On each side of the rig's low front seat stands a guard hoop, bent from 28 mm round bar. Its two upright legs are 680 mm apart between centres. I need a cross rail between them, 180 mm above the frame on which the hoop stands, so that the driver can't slip out sideways under the hoop.

Allow for a person leaning on the middle with 1,000 N. The rail must not stick out past the legs, where it would catch clothing or hoses. It sits in the open, in wet rock dust. There is one rail to a hoop: 60 a year.

The clear gap between the legs is 680 − 28 = 652 mm, and the rail is a straight bar of that length with square-sawn ends. It is welded between the legs, so nothing projects.

I use the hoop's own 28 mm round bar in S235. It is already in the rack, it lies flush with the legs, and it has no edges to hurt a knee.

Strength is ample. Taken as a bar that only rests on its ends, 1,000 N in the middle gives 1,000 × 652 / 4 = 163 Nm. Over a section modulus of 2.16 cm³ that is 76 MPa, and the welded ends lower it further. Thin tube would also do, but it would need its ends coped and sealed against the wet.

The part in CadQuery (millimetres):

```python
"""Hoop rail, drawn standing on one end at the origin; in the hoop it lies level."""

import cadquery as cq

FRAME_RAIL = (200, 350)
FRAME_LOW = 880
FRAME_TOP = FRAME_LOW + FRAME_RAIL[1]

HOOP_D = 28
HOOP = [(0, 420, FRAME_TOP), (0, 420, 1520), (0, 1100, 1600), (0, 1100, FRAME_TOP)]

result = cq.Workplane("XY").circle(HOOP_D / 2).extrude(HOOP[3][1] - HOOP[0][1] - HOOP_D)
```
